- Job: a short round rail on the outside of a toy robot's arm. It carries two small ornamental guns and is itself held by two clips.
- Datum: the middle of the rail's length.
- Clips: centred 8 mm either side, each 5 mm long, with a 3.16 mm bore.
- Gun rings: centred 3.5 mm either side, each 3.8 mm long, with a 3.16 mm bore at the waist.
- All four are pushed on over the ends by a child, with up to 90 N along the rail. The guns are then turned by finger.
- It should look like bright metal, at toy prices.
- Indoors, handled often.
- 60,000 a year.

Four bores of 3.16 mm have to grip this rail, so its diameter is 3.2 mm: 0.04 mm of interference at each.

The outer faces of the clips lie 10.5 mm from the middle. I make the rail 24 mm long, so it passes each clip by 1.5 mm and the clip bears on full diameter. A 0.3 mm chamfer at both ends starts the rings and clips.

A 90 N push on 8.0 mm² is 11 MPa, which ABS takes easily. Metallised ABS gives the bright look without the cost of turned metal. Its lacquers add roughly 0.03 to 0.06 mm to the diameter, as much as the whole grip, so the 3.2 mm is the size over the finish: the mould is cut smaller by that much, and tuned on coated rails. The rail is moulded solid, parted along its length so the diameter needs no draft, and gated on an end face, where the mark is least seen.

The model, in build123d:

```python
"""Bar 3 silver. It runs up Z from one end at z = 0; the brief's datum, the middle of its length, is at z = 12."""

from build123d import *

PITCH = 8
BAR = 3.2
BASE = (Align.CENTER, Align.CENTER, Align.MIN)


def outline(points, plane=Plane.XY):
    """A closed polygon on a plane."""
    area = sum(a[0] * b[1] - a[1] * b[0] for a, b in zip(points, [*points[1:], points[0]]))
    with BuildSketch(plane) as sketch:
        Polygon(*(points if area > 0 else points[::-1]), align=None)
    return sketch.sketch


def turned(profile):
    """A body of revolution about Z, from (radius, z) corners."""
    with BuildPart() as body:
        revolve(outline(profile, Plane.XZ), Axis.Z)
    return body.part


length = 3 * PITCH
rings = ()

with BuildPart() as part:
    r = BAR / 2
    add(turned([(0, 0), (r - 0.3, 0), (r, 0.3), (r, length - 0.3), (r - 0.3, length), (0, length)]))
    for z, height in rings:
        with Locations((0, 0, z)):
            Cylinder(2.3, height, align=BASE)

result = part.part
```
